On the face of a 100 mm wide column this carriage rides up and down and carries the hip of a knee test rig. Take the column's face and the carriage's centre as datum. Four guide blocks, each 44 mm wide and 77.5 mm long, are centred 31 mm to the sides and 70 mm up and down; their tops are 30 mm out, each with four M5 threads at ±16 and ±18 mm. The screw drive's neck also ends 30 mm out, with M8 threads 17 mm above and below centre. A hub plate, 160 x 222 mm, goes on the front by M8 screws at ±63 and ±97 mm and two 6 mm dowels at ±63 mm. End caps are held by M4 screws at ±74 mm, 21 mm out. The hip pushes with 2,500 N along the column, 224 mm out, against the drive screw, whose axis lies 41 mm behind the column's face. Two a year; saline drips on it.

The load tips the carriage about the screw with 2,500 N x 265 mm = 663 N m, which becomes about 2,370 N on each guide block. A plain plate would carry that but leave the blocks open to drips, so I mill a channel section from 6061-T6: a 16 mm web over the blocks, and 33 mm flanks that reach 4 mm past the column's face.

The channel is 110 mm wide, which leaves 2 mm beside the blocks and 5 mm beside the column. The hub plate's screws and dowels, at ±63 mm, fall in the flanks, where 20 mm of M8 thread fits; the web would be too thin for it. At 230 mm high the carriage covers the blocks by 6 mm at each end. The screws into blocks and neck are counterbored, so the hub plate lies flat. A shallow V-groove runs down each flank.

CAD program (CadQuery, mm):

```python
"""Carriage. z = 0 is the column's face."""

import cadquery as cq


def corners(a, b):
    return [(i * a, j * b) for j in (-1, 1) for i in (-1, 1)]


def pair(a, b=0):
    return [(-a, b), (a, b)]


PITCH = {4: 0.7, 8: 1.25}
CLEARANCE = {5: 5.5, 8: 9}  # ISO 273
COUNTERBORE = {5: 10, 8: 15}
DOWEL_6 = (6, 16)
LEAD_IN = 0.5
BLOCK_H, BLOCK_SCREWS = 30, corners(16, 18)  # size 20 block
RAIL_X = 31
CARRIAGE_W, CARRIAGE_H, CARRIAGE_BACK, CARRIAGE_FACE = 176, 230, -4, 46
CARRIAGE_CHANNEL = 110
CARRIAGE_SEAM = (18, 0.6)
BLOCKS = corners(RAIL_X, 70)
CARRIAGE_SCREWS = [(x + a, y + b) for x, y in BLOCKS for a, b in BLOCK_SCREWS]
CAP_SCREWS = pair(74, 21)
NECK_SCREWS = [(0, -17), (0, 17)]
HUB_PLATE_SCREWS = corners(63, 97)
HUB_PLATE_DOWELS = pair(63)


def lathe_body(outline):
    return cq.Workplane("XZ").polyline(outline).close().revolve(360, (0, 0, 0), (0, 1, 0)).val()


def tapped(m, depth):
    """A blind tapped hole with its drilled end, down from the origin."""
    r, drilled = (m - PITCH[m]) / 2, depth + 2 * PITCH[m]
    return lathe_body(
        [(0, 0), (m / 2, 0), (m / 2, -depth), (r, -depth), (r, -drilled), (0, -drilled - 0.6 * r)]
    )


def reamed(d, depth):
    """A blind reamed hole with a lead-in, down from the origin."""
    r, drill, drilled = d / 2, d / 2 - 0.08, depth + 1
    return lathe_body(
        [
            (0, 0),
            (r + LEAD_IN, 0),
            (r, -LEAD_IN),
            (r, -depth),
            (drill, -depth),
            (drill, -drilled),
            (0, -drilled - 0.6 * drill),
        ]
    )


def at_points(plane, points, cutter):
    return plane.pushPoints(points).eachpoint(lambda loc: cutter.moved(loc), useLocalCoordinates=True)


body = (
    cq.Workplane("XY", origin=(0, 0, CARRIAGE_BACK))
    .box(CARRIAGE_W, CARRIAGE_H, CARRIAGE_FACE - CARRIAGE_BACK, centered=(True, True, False))
    .cut(
        cq.Workplane("XY", origin=(0, 0, CARRIAGE_BACK))
        .box(CARRIAGE_CHANNEL, CARRIAGE_H, BLOCK_H - CARRIAGE_BACK, centered=(True, True, False))
    )
    .faces(">Z")
    .workplane(origin=(0, 0, CARRIAGE_FACE))
    .pushPoints(CARRIAGE_SCREWS)
    .cboreHole(CLEARANCE[5], COUNTERBORE[5], 5.5)
    .faces(">Z")
    .workplane(origin=(0, 0, CARRIAGE_FACE))
    .pushPoints(NECK_SCREWS)
    .cboreHole(CLEARANCE[8], COUNTERBORE[8], 8.5)
)

face = cq.Workplane("XY", origin=(0, 0, CARRIAGE_FACE))
body = body.cut(at_points(face, HUB_PLATE_SCREWS, tapped(8, 20)))
body = body.cut(at_points(face, HUB_PLATE_DOWELS, reamed(DOWEL_6[0], 10)))

end = cq.Workplane("XZ", origin=(0, -CARRIAGE_H / 2, 0))
cap_holes = at_points(end, CAP_SCREWS, tapped(4, 9))
for way in (-1, 1):
    (z, deep), x = CARRIAGE_SEAM, way * CARRIAGE_W / 2
    seam = (
        cq.Workplane("XZ")
        .polyline([(x, z - deep), (x, z + deep), (x - way * deep, z)])
        .close()
        .extrude(CARRIAGE_H / 2, both=True)
    )
    body = body.cut(seam)
    body = body.cut(cap_holes.rotate((0, 0, 0), (0, 0, 1), 90 + way * 90))

result = body
```
